- This piece carries a robot's forearm and turns on the elbow axis. Datum: that axis and the middle plane.
- It hangs between two cheeks 206 mm apart, on two taper roller bearings of 95 mm outside diameter and 23 mm width, whose inner ends lie 64 mm from the middle. Seals of 95 x 10 mm lie outside them, end covers of 85 x 10 mm inside.
- A link, 82 mm wide, pulls on a 50 mm pin 500 mm behind the axis. Four M6 on 72 mm hold the pin's head on the left side.
- The forearm's axis lies 270 mm above. Its flange bolts on 220 mm ahead: 180 mm pilot, eight M12 on 204 mm.
- From behind, a reducer enters to 122 mm ahead: 178 mm pilot, twelve M8 on 198 mm. A gearbox closes it at 85 mm, with eight M12 on 292 mm: on each side 38 and 16 degrees below the level of the forearm's axis, and 24 and 68 above. Two 10 mm dowels stand on the same circle, 4 degrees above that level.
- Cables pass through the housing. They leave by a 40 mm grommet in its right wall, 305 mm behind the elbow axis and 72 mm above it; an M6 clip holds them on the same side, 150 mm ahead and 100 mm above.
- For mastering, an 8 mm pin goes through the right cheek into the housing, 72 mm ahead of the elbow axis and 58 mm above it.
- Load: 9.3 kN m about the elbow; link force up to 50 kN.
- 1,000 a year.

The shape joins a barrel for the forearm to a long tail for the link. Ductile iron, sand-cast, gives both in one piece and stands the shocks.

The tail works as a beam. The link's force across it is 9.3 / 0.5 = 18.6 kN. I make the body a channel, open below, with side walls 20 mm thick and a top of about 18 mm. Close to the elbow, where the walls are about 179 mm high, they alone see 18,600 × 410 / 213,600 = 36 MPa. With the linkage at its most open, 46 kN along the tail add up to about 15. The open underside lets the core out and the cables in.

The sides are 200 mm over the raw faces, which leaves 3 mm to each cheek. Round bosses of 140 mm back the elbow bearings. The tail has an 88 mm slot for the link, 3 mm free on each side of its eye, and a 50 mm bore in each wall for the pin.

All seats are cut on the gantry mill, and the holes are drilled in a jig.

CAD program (FreeCAD, mm):

```python
"""Elbow housing."""

import math
import FreeCAD as App
import Part
from FreeCAD import Vector

MIDDLE = [(0, 0)]
WAYS = {"+X": Vector(1, 0, 0), "-X": Vector(-1, 0, 0), "+Y": Vector(0, 1, 0), "-Y": Vector(0, -1, 0), "+Z": Vector(0, 0, 1), "-Z": Vector(0, 0, -1)}


def spot(way, level, a=0, b=0):
    return Vector(*{"X": (level, a, b), "Y": (a, level, b), "Z": (a, b, level)}[way[-1]])


def facing(way, level, a=0, b=0):
    """The place on a face whose z points the way that the face looks."""
    return App.Placement(spot(way, level, a, b), App.Rotation(Vector(0, 0, 1), WAYS[way]))


def polar(r, angle, a=0, b=0):
    return a + r * math.cos(math.radians(angle)), b + r * math.sin(math.radians(angle))


def ring(r, count, start=0, a=0, b=0):
    return [polar(r, start + 360 * k / count, a, b) for k in range(count)]


def paired(points):
    """The points, and their mirror images in the reverse order."""
    return [*points, *[(-p[0], *p[1:]) for p in reversed(points)]]


def oblong(a0, a1, b0, b1, r=0):
    """An outline is a list of corners (a, b), or (a, b, radius)."""
    return [(a0, b0, r), (a1, b0, r), (a1, b1, r), (a0, b1, r)]


def rounded(points, r):
    return [p if len(p) == 3 else (*p, r) for p in points]


PITCH = {3: 0.5, 4: 0.7, 5: 0.8, 6: 1, 8: 1.25, 10: 1.5, 12: 1.75, 16: 2, 20: 2.5}
TAP_DRILL = {3: 2.5, 4: 3.3, 5: 4.2, 6: 5, 8: 6.8, 10: 8.5, 12: 10.2, 16: 14, 20: 17.5}
CLEAR = {3: 3.4, 4: 4.5, 5: 5.5, 6: 6.6, 8: 9, 10: 11, 12: 13.5, 16: 17.5, 20: 22}
FIT_N7 = -0.02
DRAFT = 1.1
LEAD_IN = 0.5
SIDE_STOCK = 5.5
TIE_WEB = 14
CRANK_LENGTH = 500
ELBOW_RISE = 270
ZERO_PIN = 8
GLAND = 40
ELBOW_ZERO = (-72, 58)
LINK_HALF = 41
PIN_CORE = 43
PIN_HEAD_SCREWS = ring(36, 4)
TAIL_HALF, ELBOW_SEAT, ELBOW_BOSS = 98, 64, 44  # from the middle: the faces cut 2 deep into the housing's raw sides, its bearings' seats, and the ends of their bosses
BARREL_FRONT, BARREL_BACK, BARREL_FLANGE, ROLL_SEAT = 220, 85, 110, 122
ELBOW_SIDE = rounded([(-216, 230), (-219, 58), (-158, -28), (-30, -92, 80), (90, -50, 60), (215, -22, 60), (500, -66, 50), (562, 0, 30), (530, 104), (280, 129), (-90, 129), (-90, 230)], 12)
BARREL = [(0, BARREL_BACK - SIDE_STOCK), (160, BARREL_BACK - SIDE_STOCK), (160, BARREL_FLANGE + 1, 3), (130, BARREL_FLANGE + 6, 4), (128, BARREL_FRONT + SIDE_STOCK, 10), (0, BARREL_FRONT + SIDE_STOCK)]
BARREL_ROOM = [(0, 36), (86, 40), (86, 131), (91, 135), (91, 201), (86, 205), (86, 266), (0, 270)]
ELBOW_CHANNEL = rounded([(-175, -130), (420, -130), (420, 90), (280, 111), (-110, 111), (-125, 152), (-198, 152), (-198, 64), (-175, 30)], 16)
TAIL_SLOT = oblong(380, 610, -125, 62, 12)
ELBOW_TIE = App.Placement(Vector(20, 160, 80), App.Rotation(Vector(1, 0, 0), 180))
ELBOW_GLAND, ELBOW_CLIP = (305, 72), (-150, 100)
CLIP_REACH = 20
FOREARM_BOLTS, ROLL_CASE_BOLTS = ring(102, 8, 22.5), ring(99, 12, 15)
GEARBOX_BOLTS, GEARBOX_DOWELS = paired([polar(146, angle) for angle in (-38, -16, 24, 68)]), paired([polar(146, 4)])
ELBOW_NIPPLES, ELBOW_BOSS_RADIUS, ELBOW_PLUG = paired([(ELBOW_SEAT - 5, 0)]), 70, [(-158, 172)]
# kind, way, level, at, size, depth
ELBOW_CUTS = [
    *[cut for s, way in ((1, "+X"), (-1, "-X")) for cut in (
        ("bore", way, s * (TAIL_HALF + 2), MIDDLE, 110, 2), ("seat", way, s * TAIL_HALF, MIDDLE, 95 + FIT_N7, TAIL_HALF - ELBOW_SEAT),
        ("seat", way, s * ELBOW_SEAT, MIDDLE, 85, ELBOW_SEAT - ELBOW_BOSS + 1),
        ("bore", way, s * (TAIL_HALF + 2), [(CRANK_LENGTH, 0)], 94, 2), ("seat", way, s * TAIL_HALF, [(CRANK_LENGTH, 0)], 50, TAIL_HALF - 43))],
    ("tap", "+X", TAIL_HALF, [(a + CRANK_LENGTH, b) for a, b in PIN_HEAD_SCREWS], 6, 15),
    ("bore", "-X", -TAIL_HALF - 2, [ELBOW_GLAND, (ELBOW_CLIP[0], ELBOW_CLIP[1] + CLIP_REACH / 2)], GLAND + 14, 2), ("seat", "-X", -TAIL_HALF, [ELBOW_GLAND], GLAND, 20), ("tap", "-X", -TAIL_HALF, [ELBOW_CLIP], 6, 12),
    ("face", "-Y", -BARREL_FRONT, [(0, ELBOW_RISE)], 262, SIDE_STOCK), ("seat", "-Y", -BARREL_FRONT, [(0, ELBOW_RISE)], 180, 8.2),
    ("pocket", "+Y", 7 - BARREL_BACK, [(-170, 150, 10), (170, 150, 10), (170, 440, 160), (-170, 440, 160)], 0, 7),
    ("seat", "+Y", -BARREL_BACK, [(0, ELBOW_RISE)], 216, ROLL_SEAT - BARREL_BACK), ("seat", "+Y", -ROLL_SEAT, [(0, ELBOW_RISE)], 178, 14),
    ("tap", "-Y", -BARREL_FRONT, [(a, b + ELBOW_RISE) for a, b in FOREARM_BOLTS], 12, 26), ("tap", "+Y", -ROLL_SEAT, [(a, b + ELBOW_RISE) for a, b in ROLL_CASE_BOLTS], 8, 20),
    ("tap", "-Z", -ELBOW_BOSS_RADIUS, ELBOW_NIPPLES, 8, 10), ("drill", "-Z", -ELBOW_BOSS_RADIUS, ELBOW_NIPPLES, 5, 30),
    ("ream", "-X", -TAIL_HALF - 2, [ELBOW_ZERO], ZERO_PIN, 12), ("tap", "+X", TAIL_HALF + 2, ELBOW_PLUG, 10, 15),
    ("seat", "+Y", -BARREL_BACK, [(a, b + ELBOW_RISE) for a, b in GEARBOX_DOWELS], 10, 14),
    ("spot", "-Y", -BARREL_FLANGE - 6, [(a, b + ELBOW_RISE) for a, b in GEARBOX_BOLTS], 20, 6),
    ("drill", "+Y", -BARREL_BACK, [(a, b + ELBOW_RISE) for a, b in GEARBOX_BOLTS], CLEAR[12], BARREL_FLANGE - BARREL_BACK)]


def corners(outline, inset=0):
    """For each corner: where its arc starts, the arc's middle, and where it ends.
    An inset draws a counterclockwise outline in, with its arcs about the same centres."""
    arcs = []
    for before, here, after in zip(outline[-1:] + outline[:-1], outline, outline[1:] + outline[:1]):
        p, r = Vector(*here[:2]), here[2] if len(here) == 3 else 0
        back, on = (Vector(*before[:2]) - p).normalize(), (Vector(*after[:2]) - p).normalize()
        half = math.acos(back.dot(on)) / 2
        inward = (back + on).normalize()
        shift = math.copysign(inset, on.cross(back).z)  # negative if it turns right
        p = p + inward * (shift / math.sin(half))
        if r:
            r -= shift
        reach = r / math.tan(half)
        arcs.append((p + back * reach, p + inward * (r / math.sin(half) - r), p + on * reach))
    return arcs


def sketch(outline, axis="Z", level=0, inset=0):
    arcs = [[spot(axis, level, p.x, p.y) for p in arc] for arc in corners(outline, inset)]
    edges = []
    for (start, middle, end), following in zip(arcs, arcs[1:] + arcs[:1]):
        if (end - start).Length > 1e-4:
            edges.append(Part.Arc(start, middle, end).toShape())
        if (following[0] - end).Length > 1e-4:
            edges.append(Part.LineSegment(end, following[0]).toShape())
    return Part.Wire(edges)


def prism(outline, lo, hi, axis="Z"):
    return Part.Face(sketch(outline, axis, lo)).extrude(WAYS["+" + axis] * (hi - lo))


def spun(profile):
    """An outline of (radius, z), turned about z."""
    return Part.Face(sketch(profile, "Y")).revolve(Vector(0, 0, 0), Vector(0, 0, 1), 360)


def peg(d, way, level, length, at=MIDDLE):
    return [Part.makeCylinder(d / 2, length, spot(way, level, *p), WAYS[way]) for p in at]


def drafted(outline, lo, hi, edge=0):
    """A body as it leaves the sand: the outline at the parting x = 0, drawn in toward both ends, whose edges are rounded."""
    halves = []
    for end in (lo, hi):
        inset = abs(end) * math.tan(math.radians(DRAFT))
        half = Part.makeLoft([sketch(outline, "X"), sketch(outline, "X", end, inset)], True, True)
        if edge:
            half = half.makeFillet(edge, [e for e in half.Edges if abs(e.CenterOfMass.x - end) < 1e-3])
        halves.append(half)
    return halves[0].fuse(halves[1]).removeSplitter()


def lying(profile):
    """A round body along z that lies in the parting x = 0: its ends are drawn in toward both sides."""
    r, levels = max(p[0] for p in profile) + 1, [p[1] for p in profile]
    return drafted(oblong(-2 * r, 2 * r, min(levels), max(levels)), -r, r).common(spun(profile))


def tie_web(place, half):
    """A web across a core, with two windows for a cable tie; the harness lies on it along y."""
    web = prism(oblong(-28, 28, -TIE_WEB, 0, 5), -half, half, "X")
    web = web.cut(peg(24, "-Z", 0, TIE_WEB, [(-22, 0), (22, 0)]))
    return web.transformed(place.toMatrix())


def drill_depth(kind, size, depth):
    """How deep a hole has its full diameter: taps and reamers need room below their work."""
    return depth + (3 * PITCH[size] if kind == "tap" else 2 if kind == "ream" else 0)


def drill_size(kind, size):
    return TAP_DRILL[size] if kind == "tap" else size - (0.2 if size <= 13 else 0.5) if kind == "ream" else size


def machine(body, cuts):
    """face: takes depth of stock off above the level, over a diameter; pocket: sinks the outline in at;
    seat: a fitting bore with a lead-in; bore and spot: flat-bottomed; drill, ream and tap: holes with the drill's point."""
    milled, holes = [], []
    for kind, way, level, at, size, depth in cuts:
        out = 1 if way[0] == "+" else -1
        if kind == "face":
            milled += peg(size, way, level, depth + 1, at)
        elif kind == "pocket":
            milled.append(prism(at, level, level - out * depth, way[1]))
        else:
            (milled if kind in ("seat", "bore", "spot") else holes).extend(hole_bodies(kind, way, level, at, size, depth))
    for bodies in (milled, holes):
        if bodies:
            body = body.cut(bodies).removeSplitter()
    return body


def hole_bodies(kind, way, level, at, size, depth):
    r = size / 2
    drill_r, bottom = drill_size(kind, size) / 2, -drill_depth(kind, size, depth)
    wall = [(r + LEAD_IN, 0), (r, -LEAD_IN), (r, -depth)] if kind == "seat" else [(r, 0), (r, -depth)]
    if kind == "tap":
        wall += [(drill_r, -depth), (drill_r, bottom)]
    if kind == "ream":
        wall[-1:] = [(r, bottom), (drill_r, bottom)]
    tip = 0.6 * drill_r if kind in ("drill", "tap", "ream") else 0
    hole = spun([(0, 0), *wall, (0, wall[-1][1] - tip)])
    return [hole.transformed(facing(way, level, *p).toMatrix()) for p in at]


def elbow_skin():
    side = drafted(ELBOW_SIDE, -TAIL_HALF - 2, TAIL_HALF + 2, 6)
    barrel = lying(BARREL).transformed(facing("-Y", 0, 0, ELBOW_RISE).toMatrix())
    return side.fuse(barrel).removeSplitter()


def elbow_room():
    room = drafted(ELBOW_CHANNEL, -80, 80, 8)
    room = room.fuse(drafted(TAIL_SLOT, -LINK_HALF - 3, LINK_HALF + 3)).removeSplitter()
    for way, x in (("+X", ELBOW_BOSS), ("-X", -ELBOW_BOSS)):
        room = room.cut(peg(2 * ELBOW_BOSS_RADIUS, way, x, 40))  # bosses for the elbow's bearings
    room = room.fuse(peg(80, "+X", -130, 260) + peg(PIN_CORE, "+X", -130, 260, [(CRANK_LENGTH, 0)])).removeSplitter()
    room = room.cut(tie_web(ELBOW_TIE, 110))
    barrel_room = spun(BARREL_ROOM).transformed(facing("-Y", 0, 0, ELBOW_RISE).toMatrix())
    return room.fuse(barrel_room).removeSplitter()


def make_elbow_housing():
    housing = elbow_skin().cut(elbow_room()).removeSplitter()
    return machine(housing, ELBOW_CUTS)


result = make_elbow_housing()
Part.show(result)
```
